Datum: centre of a press's hot face, y to the rear, heights upward.

- Encloses the back of a 380 mm square platen at up to 250 °C, and gives a hand-hold on each side for swinging it.
- Ceramic pillars with M4 threads, tops at 40 mm, at (±180, ±178) and (±60.6, ±35). They move outward up to 1.3 mm when hot. The screws have shoulders 5.5 mm thick and 3.2 mm long.
- Felt tape, 5 mm thick, lines the sides.
- Glass-fibre felt, 12 mm thick, lies over the platen, its top at 34 mm.
- A separate liner of PA6-GF30, with 2 mm walls, snaps into each hand-hold with a 0.2 mm gap all round and closes off the cover's inside.
- A 146 mm disc lies at 43 mm. Nuts below it reach a 59.5 mm radius; its two 16 mm posts stand at (±56, 0).
- Cable: M16 gland at the rear, x = −154, height 43 mm.
- The sleeve on the press's column begins 225 mm behind the centre.
- Mains wiring inside. 10,000 a year.

The cover must insulate, resist flame and have a complex shape, so it is moulded in PA6-GF30 V0 with 3 mm walls. Its temperature in use must be tested.

At 398 mm square it leaves 6 mm beside the platen for the tape. The lower edge stays 5 mm above the hot face. The flat deck rests on the pillars, and its screws run in slots with 1.5 mm of outward travel, so the growing platen does not strain it. The corner screws sit in wells.

Two side ridges rise 42 mm above the deck. An opening through each makes the hand-hold, away from the platen. The ridges are hollow, so the liners must keep hands from the mains wiring and the heat: both must be in place before the press is plugged in.

The middle opening has a 61 mm radius, with two bays for the posts, so nuts and posts pass. The left ridge's rear end takes the gland in a 16.4 mm hole. Slides form the side openings.

The model, in FreeCAD:

```python
"""Cover. z = 0 is its lower edge, 5 mm above the hot face; DISC_Z and COVER_Z are heights over the floor."""

import FreeCAD as App
import Part
from FreeCAD import Vector
from math import atan2, cos, degrees, hypot, radians, sin, tan

DISC_Z = 167
RIM_SCREWS = [(70 * cos(radians(a)), 70 * sin(radians(a))) for a in (30, 150, 210, 330)]
POSTS = [(56, 0), (-56, 0)]
CORNERS = [(a * 180, b * 178) for a in (1, -1) for b in (1, -1)]
PILLARS = CORNERS + RIM_SCREWS
COVER_Z, COVER, COVER_R, COVER_WALL, COVER_DRAFT = 129, 398, 16, 3, 1.5
DECK, CREST, CREST_END, RIDGE_IN, RIDGE_OUT, SIDE_H = DISC_Z - COVER_Z, 80, 53, 141, 168, 39.5
SCOOP = {5: 0.06, 6: 0.2, 7: 0.31, 8: 0.33}  # toward its ends the ridge's outer slope is hollowed, by this part of its height at each eighth of the way
OPENING_R, WELL_D, COVER_GLAND = 61, 12, (-154, 38)  # the gland is in the end of the left ridge, above the felt
SHOULDER_D = 5.5
GROWTH = 1.5
POCKET_Y = -14
POCKET_SILL = 42.5
POCKET_TOP = 75.5
POCKET_LONG = 96
POCKET_SHORT = 76
POCKET_DRAFT = 0.7

X, Z = Vector(1, 0, 0), Vector(0, 0, 1)
UPRIGHT = App.Rotation(X, 90)


def rounded(points):
    """For each corner (x, y) its point; for each corner (x, y, radius) the start, middle and end of its arc."""
    corners = []
    for before, point, after in zip(points[-1:] + points[:-1], points, points[1:] + points[:1]):
        corner = Vector(point[0], point[1], 0)
        if len(point) == 2:
            corners.append([corner])
            continue
        r = point[2]
        back = (Vector(before[0], before[1], 0) - corner).normalize()
        ahead = (Vector(after[0], after[1], 0) - corner).normalize()
        half_turn = (back * -1).getAngle(ahead) / 2
        inward = (back + ahead).normalize()
        reach = r * tan(half_turn)
        corners.append([corner + back * reach, corner + inward * (r / cos(half_turn) - r), corner + ahead * reach])
    return corners


def joined(corners):
    """A closed wire through points and arcs, with straight lines between them."""
    edges = []
    for here, after in zip(corners, corners[1:] + corners[:1]):
        if len(here) == 3:
            edges.append(Part.Arc(*here).toShape())
        edges.append(Part.makeLine(here[-1], after[0]))
    return Part.Wire(edges)


def outline(points):
    """A flat closed wire through corners (x, y) or (x, y, radius)."""
    return joined(rounded(points))


def both_sides(half):
    """The corners of a half outline, and their mirror images about x = 0."""
    return half + [(-p[0], *p[1:]) for p in half[::-1] if p[0]]


def tapered(points, height, draft):
    """A prism up from a convex outline with all its corners rounded; it narrows toward the top."""
    shrink = height * tan(radians(draft))
    low, high, faces = rounded(points), [], []
    for corner in low:
        arc = Part.Arc(*corner).toShape()
        circle = arc.Curve
        high.append([p + (circle.Center - p) * (shrink / circle.Radius) + Z * height for p in corner])
        slant = Part.makeLine(corner[0], high[-1][0])
        faces.append(slant.revolve(circle.Center, circle.Axis, degrees(arc.LastParameter - arc.FirstParameter)))
    for k in range(len(low)):
        a, b, c, d = low[k - 1][-1], low[k][0], high[k][0], high[k - 1][-1]
        faces.append(Part.Face(Part.makePolygon([a, b, c, d, a])))
    faces += [Part.Face(joined(low)), Part.Face(joined(high))]
    skin = Part.makeCompound(faces)
    skin.sewShape()
    return Part.makeSolid(skin)


def pins(points, d, z0, z1, draft):
    """Bosses or holes from z0 down to z1, d across at z0; they narrow toward z1."""
    length = z0 - z1
    cones = []
    for x, y in points:
        cone = Part.makeCone(d / 2, d / 2 - length * tan(radians(draft)), length, Vector(x, y, z0), Vector(0, 0, -1))
        cone.rotate(Vector(x, y, 0), Z, degrees(atan2(y, x)))  # the seam faces the middle of the cover
        cones.append(cone)
    return cones


def ridge_section(inset, crest, scoop):
    """Across the cover: a flat deck between two ridges, whose outer slopes are hollow."""
    top, r, rise, edge = crest - inset, 5 - inset, (crest - DECK) / (CREST - DECK), COVER / 2 + 2
    run, fall = COVER / 2 - 1 - RIDGE_OUT, crest - SIDE_H
    steep, flat = atan2((0.4 + scoop) * fall, 0.4 * run), atan2((0.6 - scoop) * fall, 0.6 * run)
    mean, half = (steep + flat) / 2, (steep - flat) / 2
    x, z = RIDGE_OUT + 0.4 * run - inset * sin(mean) / cos(half), crest - (0.4 + scoop) * fall - inset * cos(mean) / cos(half)
    slope = [(edge, z - (edge - x) * tan(flat)), (x, z, 9 / tan(half) + inset), (RIDGE_OUT - inset * tan(steep / 2), top, r)]
    return outline(both_sides([(edge, -1), *slope, (RIDGE_IN + inset, top, r), (RIDGE_IN - 13 + 8 * rise + inset, DECK - inset, 6 + 10 * rise + inset)]))


def cover_form(inset=0):
    """The cover's outer shape; with an inset, the room in it. The ridges fall toward front and back."""
    reach = COVER / 2 + 1
    sections = []
    for k in range(-8, 9):
        section = ridge_section(inset, CREST - (CREST - CREST_END) * abs(k / 8) ** 5, SCOOP.get(abs(k), 0.005))
        section.Placement = App.Placement(Vector(0, -reach * k / 8, 0), UPRIGHT)
        sections.append(section)
    side, r = COVER / 2 - inset, COVER_R - inset
    block = tapered(both_sides([(side, -side, r), (side, side, r)]), CREST + 2, COVER_DRAFT)
    form = Part.makeLoft(sections, True, False, False, 8).common(block)
    if not inset:
        walls = [f for f in form.Faces if not isinstance(f.Surface, Part.BSplineSurface) and f.CenterOfMass.z > 1]
        form = form.makeFillet(2, [e for f in walls for e in f.Edges if min(v.Z for v in e.Vertexes) > 1])

    # the ring round the disc
    ring = [(80.5, -1), (81, 2.2, 1), (86, 2.2, 1), (89, -1)] if inset else [(76.5, -1), (78, 3.2, 1), (88, 3.2, 2), (90, 1.5, 1), (95, 1.5, 2), (98, -1)]
    profile = outline([(r, DECK - inset + z, *more) for r, z, *more in ring])
    profile.Placement = App.Placement(Vector(0, 0, 0), UPRIGHT)
    return form.fuse(Part.Face(profile).revolve(Vector(0, 0, 0), Z, 360))


def tunnel(side):
    """The opening through a ridge; it narrows toward the deck."""
    plan = both_sides([(POCKET_LONG, POCKET_SILL, 9), (POCKET_SHORT, POCKET_TOP, 20)])
    start = COVER / 2 + 1
    prism = tapered(plan, start - 120, POCKET_DRAFT)
    turn = App.Rotation(Vector(0, -side, 0), Z, Vector(-side, 0, 0), "ZXY")
    prism.Placement = App.Placement(Vector(side * start, POCKET_Y, 0), turn)
    return prism


COVER_GLAND_AT = App.Placement(Vector(COVER_GLAND[0], COVER / 2, 0), App.Rotation(X, COVER_DRAFT)) * App.Placement(Vector(0, 0, COVER_GLAND[1]), App.Rotation(X, -90))


def outward(at, by):
    return tuple(v * (1 + by / hypot(*at)) for v in at)


under, wells = DECK - COVER_WALL, [outward(at, GROWTH / 2) for at in CORNERS]

room = cover_form(COVER_WALL).cut(pins(wells, WELL_D + 6, CREST, under, 1))
cover = cover_form().cut(room)
for side in (1, -1):
    cover = cover.cut(tunnel(side))

cover = cover.cut(pins(wells, WELL_D + 1, CREST, DECK, 1))
for at in PILLARS:
    width = SHOULDER_D + 0.5
    r, half = width / 2, (GROWTH + 0.3) / 2
    ends = [
        [Vector(half, -r, 0), Vector(half + r, 0, 0), Vector(half, r, 0)],
        [Vector(-half, r, 0), Vector(-half - r, 0, 0), Vector(-half, -r, 0)],
    ]
    slot = Part.Face(joined(ends)).extrude(Vector(0, 0, COVER_WALL + 1))
    slot.Placement = App.Placement(
        Vector(*outward(at, (GROWTH - 0.3) / 2), under), App.Rotation(Z, degrees(atan2(at[1], at[0])))
    )
    cover = cover.cut(slot)

cover = cover.cut(pins([(0, 0)], 2 * OPENING_R, DECK + 1, under - 1, 2))
cover = cover.cut(pins(POSTS, 20, DECK + 1, under - 1, 2))
cover = cover.cut(
    Part.makeCylinder(
        16.4 / 2,
        COVER_WALL + 2,
        COVER_GLAND_AT.multVec(Vector(0, 0, -COVER_WALL - 1)),
        COVER_GLAND_AT.Rotation.multVec(Z),
    )
)

result = cover
Part.show(result)
```
